Job: hold a sprayer's tank at mid height, on an outdoor trailer rack. Datum: front face of the upright, midway between its two bolts; x right, y forward, z up.

The upright is a channel 54 mm wide and 41 mm deep behind y = 0, with bolts at x = 0, z = ±12.7. A trailer wall may stand at y = −41.

To the right, this part itself must hold the tank's side at x = 192 and anchor 25 mm webbing about 102 mm forward. To the left it carries a separate sliding arm, 38 mm high, flat on its front and held by bolts at x = −108 and −139.7, z = 0. That arm's inner face travels from x = −156 to −229. Its webbing pulls at x = −231, y = 102 when right out.

Each webbing anchor sees 125 N forward, or 150 N at 45 degrees inward. All bolts are 3/8 in carriage bolts with 9.6 mm square necks. The owner may turn the part over to swap sides. Quantity: 3,000 a year.

The part is a channel with its right end bent forward as an arm. It is symmetric about z = 0, so it works turned over.

The flanges must part round the upright, in a 58 mm notch, and there the web bends alone. It is 40 mm high at the notch's reliefs. With the sliding arm right out, the inward pull gives 106 N × (204 + 100) mm = 32 N·m, or 302 MPa in 4 mm sheet. That calls for S355MC; S235 would yield. Between the bolts the web widens to 56 mm, but the holes leave 34.4 mm, so it relies on tight bolts there.

The web's flat is 40 mm high, enough for the 38 mm arm to lie on. Its guide holes are 10.4 mm square, closer than the 10.8 mm of the others. The fixed arm has a 30 × 6 mm strap slot behind a 6 mm bar.

Laser, brush, brake, phosphate and powder make it. The flanges stop 10 mm short of the arm's bend, so that it can be formed first.

CAD program (FreeCAD, mm):

```python
"""Upper bracket. Origin: on the web's rear face, between the bolts to the backbone."""

import FreeCAD as App
import Part
from FreeCAD import Vector

INCH = 25.4
SHEET = 3
ARM_T = 4  # the bracket and the slider arm are of heavier sheet
BEND = 2 * SHEET
ARM_BEND = 2 * ARM_T
CORNER_R = 6
SQUARE, SQUARE_R = 10.8, 1  # for the necks of 3/8 in carriage bolts, with room for coat and bends
GUIDE = 10.4  # the same where the necks guide the slider, with room for the coat
STRAP_SLOT, STRAP_BAR = 6, 6  # slots for 1 in webbing, and the bars that it loops round
POST_W = 54
PITCH = INCH
FLANGE_D, EAR_D, WINDOW_D = 22, 41, 34
EAR_FROM, EAR_TO = 113, 178
WINDOW_FROM, WINDOW_TO = 118, 163
NOTCH = POST_W + 4
TRAY_W = 390
BRACKET_H, BRACKET_END, ARM_X = 56, 152, 196
FLAT_H = BRACKET_H - 2 * ARM_BEND  # the web between its bends; it has this height at the notch's reliefs too, and along the fixed arm
BRACKET_BOLTS = (-PITCH / 2, PITCH / 2)
SLIDER_BOLTS = (-4.25 * INCH, -5.5 * INCH)
RELIEF_W = 4
SILL_Z, SILL_RELIEF_Z = 19.5, 17.5  # the web ends short of the bend in the windows, for one stroke to form the ear
ARM_Y, ARM_SLOT = 105, 30

X, Y, Z = Vector(1, 0, 0), Vector(0, 1, 0), Vector(0, 0, 1)


def rounded(solid, radius, axis, chosen=lambda centre: True):
    """The solid with fillets on its edges along the axis, or on those with a chosen centre."""
    edges = [
        e
        for e in solid.Edges
        if (e.Vertexes[-1].Point - e.Vertexes[0].Point).cross(axis).Length < 1e-6 and chosen(e.CenterOfMass)
    ]
    return solid.makeFillet(radius, edges)


def bend(start, corner, end):
    """A quarter round from start to end, tangent to the lines that meet at the corner."""
    centre = start + end - corner
    radius = (start - centre).Length
    middle = centre + (corner - centre).normalize() * radius
    return Part.Arc(start, middle, end).toShape()


def square_holes(*centres, size=SQUARE):
    """Holes that keep carriage bolts from turning."""
    return [
        rounded(Part.makeBox(size, ARM_T, size, Vector(x - size / 2, 0, z - size / 2)), SQUARE_R, Y)
        for x, z in centres
    ]


def flange(end, ear):
    """A rearward flange, from the backbone's notch outward. Its ear has a window."""
    step = [(EAR_FROM - EAR_D + FLANGE_D, -FLANGE_D), (EAR_FROM, -EAR_D), (end, -EAR_D)] if ear else [(end, -FLANGE_D)]
    outline = [(NOTCH / 2, BEND), (NOTCH / 2, -FLANGE_D), *step, (end, BEND), (NOTCH / 2, BEND)]
    wire = Part.makePolygon([Vector(x, y, top - ARM_T) for x, y in outline])
    plate = Part.Face(wire).extrude(Z * ARM_T)
    plate = rounded(plate, CORNER_R, Z, lambda centre: centre.y < BEND - 0.01)
    if ear:
        window = Part.makeBox(
            WINDOW_TO - WINDOW_FROM, 2 * WINDOW_D, ARM_T, Vector(WINDOW_FROM, -WINDOW_D, top - ARM_T)
        )
        plate = plate.cut(rounded(window, CORNER_R, Z))
    return plate


def reliefs(start, end, root):
    """Two slots with round ends, up from root at the sides of a gap in the bracket's flange."""
    slots = []
    r = RELIEF_W / 2
    for x in (start + r, end - r):
        left = Vector(x - r, -ARM_T, root + r)
        right = Vector(x + r, -ARM_T, root + r)
        rise = Z * (2 * ARM_BEND - r)
        round_end = Part.Arc(left, Vector(x, -ARM_T, root), right).toShape()
        sides = Part.makePolygon([right, right + rise, left + rise, left])
        slots.append(Part.Face(Part.Wire([round_end, *sides.Edges])).extrude(Y * (2 * ARM_T)))
    return slots


top = BRACKET_H / 2

# Upper half of the channel
outer = [
    Vector(-BRACKET_END, y, z)
    for y, z in [(ARM_T - ARM_BEND, top), (ARM_T, top), (ARM_T, top - ARM_BEND)]
]
inner = [
    Vector(-BRACKET_END, y, z)
    for y, z in [(0, top - ARM_BEND), (0, top - ARM_T), (ARM_T - ARM_BEND, top - ARM_T)]
]
web_end = Part.makePolygon([outer[2], Vector(-BRACKET_END, ARM_T, 0), Vector(-BRACKET_END, 0, 0), inner[0]])
flange_end = Part.makePolygon(
    [inner[2], Vector(-BRACKET_END, -EAR_D, top - ARM_T), Vector(-BRACKET_END, -EAR_D, top), outer[0]]
)
profile = Part.Wire([bend(*outer), *web_end.Edges, bend(*inner), *flange_end.Edges])
bracket = Part.Face(profile).extrude(X * (BRACKET_END + EAR_TO))
waste = Part.makeBox(TRAY_W, 2 * EAR_D, ARM_T, Vector(-TRAY_W / 2, -EAR_D, top - ARM_T))
waste = waste.cut(flange(EAR_TO, ear=True))
waste = waste.cut(flange(BRACKET_END, ear=False).mirror(Vector(0, 0, 0), X))
bracket = bracket.cut(waste)

# The web runs on flat into the notch, round the bolt; the flanges end in round reliefs
web = Part.makeBox(NOTCH - RELIEF_W, ARM_T, top, Vector(-(NOTCH - RELIEF_W) / 2, 0, 0))
sill = Part.makeBox(WINDOW_TO - WINDOW_FROM, 2 * ARM_T, ARM_BEND, Vector(WINDOW_FROM, -ARM_T, SILL_Z))
bracket = bracket.fuse(web).cut(web.translated(Vector(0, -ARM_T, 0))).cut(sill)
for slot in reliefs(-NOTCH / 2, NOTCH / 2, FLAT_H / 2) + reliefs(WINDOW_FROM, WINDOW_TO, SILL_RELIEF_Z):
    bracket = bracket.cut(slot)
bracket = bracket.fuse(bracket.mirror(Vector(0, 0, 0), Z)).removeSplitter()

# Fixed arm
low = -FLAT_H / 2
outer = [Vector(x, y, low) for x, y in [(ARM_X - ARM_BEND, 0), (ARM_X, 0), (ARM_X, ARM_BEND)]]
inner = [
    Vector(x, y, low)
    for x, y in [(ARM_X - ARM_T, ARM_BEND), (ARM_X - ARM_T, ARM_T), (ARM_X - ARM_BEND, ARM_T)]
]
tip = Part.makePolygon([outer[2], Vector(ARM_X, ARM_Y, low), Vector(ARM_X - ARM_T, ARM_Y, low), inner[0]])
foot = Part.makePolygon([inner[2], Vector(EAR_TO, ARM_T, low), Vector(EAR_TO, 0, low), outer[0]])
profile = Part.Wire([bend(*outer), *tip.Edges, bend(*inner), *foot.Edges])
arm = Part.Face(profile).extrude(Z * FLAT_H)
arm = rounded(arm, CORNER_R, X, lambda centre: centre.y > ARM_Y - 0.01)
# The strap slot at the tip of the arm
arm_slot = Part.makeBox(
    ARM_T, STRAP_SLOT, ARM_SLOT, Vector(ARM_X - ARM_T, ARM_Y - STRAP_BAR - STRAP_SLOT, -ARM_SLOT / 2)
)
arm_slot = rounded(arm_slot, 2, X)
bracket = bracket.fuse(arm.cut(arm_slot))
for hole in square_holes(*[(0, z) for z in BRACKET_BOLTS]) + square_holes(*[(x, 0) for x in SLIDER_BOLTS], size=GUIDE):
    bracket = bracket.cut(hole)

result = bracket.removeSplitter()
Part.show(result)
```
